Two ring magnets hold a pump rotor up or down by pulling on a part at the lower end of its vertical shaft. Please design that part.

Depths count from the shaft's shoulder, 16.7 mm across. Below it come a ground seat, 11.99 mm in diameter and 7.7 mm long, and an M8 thread with a 20 mm nut. The upper magnet's face lies at 3.8 mm and has a 23 mm hole; the lower one's lies at 10.6 mm, inside a 64 mm rim. Their poles span radii 11.5 to 21 mm and 28 mm outward, and need 0.4 mm gaps.

An emergency bearing of 17 mm bore starts 0.2 mm above the shoulder. Your part must land on its inner ring when the rotor rises.

Pull is up to 170 N, rotor weight 45 N, speed 33,000 rpm. The part comes off after balancing and must return to centre. Nitrogen with traces of chlorine; 300 yearly.

The magnets close their field through this part, so it has to be magnetic steel, and strong. I turn it from heat-treated 42CrMo4. The rim of the 62 mm disc moves at 107 m/s, and the stress at the bore is about 0.83 × 7,850 × 107² = 75 MPa, far below yield.

A thickness of 6 mm leaves 0.4 mm to each magnet. It also gives the field 2π × 21 × 6 = 792 mm² beside the inner pole, against π(30.5² − 28²) = 459 mm² under the outer one, so the disc doesn't saturate first.

A 20 mm hub rises 4.2 mm through the upper magnet's hole to the shaft's shoulder. Being wider than the shoulder, its end also meets the bearing after 0.2 mm of lift.

The 12 mm bore has only 0.01 mm of play, so the disc returns to centre. Marks on disc and shaft bring it back at the angle at which it was balanced. Bore and hub end are turned in one chucking to be square, since the hub's end sits on the shoulder. The lower face, under the nut, is then turned parallel to it. Electroless nickel, 10 µm, resists the chlorine. It takes 0.02 mm off the bore, so I turn that to 12.02 mm before plating.

The model, in CadQuery:

```python
"""Thrust disc.

z = 0 is its lower face, 10.2 mm below the shaft's shoulder, and z points up.
Z_CUP, Z_DISC and Z_DISC_HUB are heights over the pump's floor.
"""

import cadquery as cq

EDGE = 0.5
Z_CUP = 152
AIR_GAP = 0.4
FLOAT = 0.2
CUP_H = 14
DISC_H = 6
Z_DISC = Z_CUP - CUP_H - AIR_GAP - DISC_H
LOWER_BEARING = (8.5, 13, 10)
STOP_R = 10
DISC_SEAT = 6
DISC_R = 31
Z_DISC_HUB = Z_CUP - LOWER_BEARING[2] - FLOAT

# The disc, with its upper rim broken
disc = cq.Workplane("XY").circle(DISC_R).extrude(DISC_H).faces(">Z").edges().chamfer(EDGE)

# The hub and the bore, with the edges of both end faces broken
result = (
    disc.faces(">Z").workplane(origin=(0, 0, 0))
    .circle(STOP_R).extrude(Z_DISC_HUB - Z_DISC - DISC_H)
    .faces(">Z").workplane(origin=(0, 0, 0))
    .hole(2 * DISC_SEAT)
    .faces("<Z or >Z").edges().chamfer(EDGE)
)
```
